Design the outer cover for the back of a robot's base, 1,500 a year. It hides the lithium pack's doorway, so it counts as part of the fire enclosure, and dealers take it off for service. Heights are from the floor, distances back from the base's middle. It fits between two side pods 216 mm apart that reach 216 mm back, and under a body that starts at 340 mm. The bay wall behind it is 69.5 mm back. It rests on a switch panel sloping at 59 degrees, whose face is 158 mm back at 234 mm high; M4 nuts sit 58 mm either side, 53 mm down and 83 mm up the slope from there. Below, it meets a lip 114 mm high and 180 mm wide, with M4 nuts 78 mm either side, 104 mm back. A switch, charge socket and fuse stand in a row 55 mm up the slope, 32 mm apart and up to 21 mm wide, and must stay reachable.

A large plain cover at 1,500 a year suits vacuum forming, where the tool is cheap. The sheet is flame-retardant ABS with a 2.5 mm wall, because the cover closes off the battery's doorway.

The shape is one bent profile, 214 mm wide, which leaves 1 mm to each pod. A short upright chin 211 mm back turns into the 59 degree slope that lies on the switch panel. Upper and lower returns run back toward the bay with 3 degrees of draft, so the part leaves its tool. They stop 3.5 mm short of the bay wall, to clear the bends in the metal there. Bare rims leave the fire enclosure open: a slot at least 3.5 mm wide runs along the whole top, and 17 mm of it shows at each lower corner beside the lip. So a strip of V-0 silicone sponge, 10 × 6 mm, is glued inside the returns along these stretches, with silicone adhesive, as common glues don't hold on it. It stands 5 mm past the rim, so the bay wall squeezes it by 1.5 mm, and it comes away with the cover at service.

A routed window of 104 × 28 mm opens the whole row of switch, socket and fuse to fingers. Four screws go through the slope and two through the lower return. Their holes are 4.5 and 5.5 mm, which takes up the scatter of a formed part.

The part in OpenSCAD (millimetres):

```openscad
// Rear hatch. Heights are z from the floor; back from the base's middle is toward -Y.

$fn = 96;
eps = 0.01;

WALL = 2.5;
FORM_DRAFT = 3;  // sides of the vacuum-formed shells
SHEET = 1.5;  // folded parts, with an inside radius of one thickness
CLEAR_4 = 4.5;
CLEAR_5 = 5.5;
BAY_Y = 68;
POD_KNEE_Z = 150;
BASE_SLOPE = 59;
PANEL_W = 214;
PANEL_Y = 211;
PANEL_FLOOR = 110;
PANEL_TOP = 337;
PANEL_CHIN_R = 14;
PANEL_KNEE_R = 50;
PANEL_TOP_R = 11;
PANEL_RIM = BAY_Y + SHEET;
PANEL_SCREW_X = 78;
PANEL_SCREW_Y = 104;  // place on the lower return
PANEL_GAP = 3.5;  // the rims clear the bends of the lip and the bay wall; V-0 silicone sponge glued inside them closes the open stretches
SLOPE_Z = 235;
HATCH_SCREW_X = 58;
HATCH_SCREW_V = [-53, 83];
SWITCH_ROW = 55;
HATCH_WINDOW = [104, 28, 6];
SIDES = [-1, 1];
ARC_STEPS = 24;

SLOPE_Y = (SLOPE_Z - POD_KNEE_Z) / tan(BASE_SLOPE) - PANEL_Y;
JACK_Z = SLOPE_Z + SWITCH_ROW * sin(BASE_SLOPE) - WALL * cos(BASE_SLOPE);

function polar(length, angle) = length * [cos(angle), sin(angle)];

function unit(v) = v / norm(v);

// Where two lines cross, each given by a point and an angle.
function meet(p, angle_p, q, angle_q) =
    let (a = polar(1, angle_p), b = polar(1, angle_q))
    p + a * cross(q - p, b) / cross(a, b);

// The points that round corner p, between its neighbours, going counterclockwise.
function rounded(before, p, after, radius) =
    radius == 0 ? [p] :
    let (
        u = unit(before - p),
        w = unit(after - p),
        half = acos(u * w) / 2,
        centre = p + unit(u + w) * radius / sin(half),
        start = atan2(-u[1], -u[0]) - 90,
        turn = 180 - 2 * half
    )
    [for (i = [0 : ARC_STEPS]) centre + polar(radius, start + turn * i / ARC_STEPS)];

// The face inside corners [u, v, radius].
module outline(corners, inset = 0) {
    n = len(corners);
    xy = [for (c = corners) [c[0], c[1]]];
    offset(delta = -inset)
        polygon([
            for (i = [0 : n - 1])
                each rounded(xy[(i + n - 1) % n], xy[i], xy[(i + 1) % n], corners[i][2])
        ]);
}

module oblong(width, height, radius) {
    offset(r = radius)
        square([width - 2 * radius, height - 2 * radius], center = true);
}

// Seen from the right; it runs on past the rim by past.
module panel_profile(inset = 0, past = 0) {
    floor_rim = [-PANEL_RIM, PANEL_FLOOR];
    top_rim = [-PANEL_RIM, PANEL_TOP];
    knee = [-PANEL_Y, POD_KNEE_Z];
    end = [past + inset - PANEL_RIM, 0];
    outline([
        [each meet(floor_rim, -FORM_DRAFT, end, 90), 0],
        [each meet(top_rim, FORM_DRAFT, end, 90), 0],
        [each meet(top_rim, FORM_DRAFT, knee, BASE_SLOPE), PANEL_TOP_R],
        [each knee, PANEL_KNEE_R],
        [each meet(floor_rim, -FORM_DRAFT, knee, 90), PANEL_CHIN_R]
    ], inset);
}

module sloping_panel() {
    rotate([90, 0, 90])
        difference() {
            linear_extrude(PANEL_W, center = true)
                panel_profile(past = -PANEL_GAP);
            linear_extrude(2 * PANEL_W, center = true)
                panel_profile(WALL, past = 5);
        }
}

// As the cutter sees it, square to the rim.
module hatch_window() {
    translate([0, JACK_Z])
        oblong(HATCH_WINDOW[0], HATCH_WINDOW[1], HATCH_WINDOW[2]);
}

// Goes down from the outside of the wall.
module screw_hole(diameter) {
    translate([0, 0, -2 * WALL])
        cylinder(h = 2 * WALL + 1, d = diameter);
}

module hatch() {
    difference() {
        sloping_panel();

        translate([0, -PANEL_RIM, 0])
            rotate([90, 0, 0])
                linear_extrude(PANEL_Y)
                    hatch_window();

        // Screws through the slope
        translate([0, SLOPE_Y, SLOPE_Z])
            rotate([BASE_SLOPE, 0, 0])
                for (s = SIDES, v = HATCH_SCREW_V)
                    translate([s * HATCH_SCREW_X, v, 0])
                        screw_hole(CLEAR_4);

        // Screws through the lower return
        for (s = SIDES)
            translate([
                s * PANEL_SCREW_X,
                -PANEL_SCREW_Y,
                PANEL_FLOOR + (PANEL_SCREW_Y - PANEL_RIM) * tan(FORM_DRAFT)
            ])
                rotate([180 - FORM_DRAFT, 0, 0])
                    screw_hole(CLEAR_5);
    }
}

hatch();
```
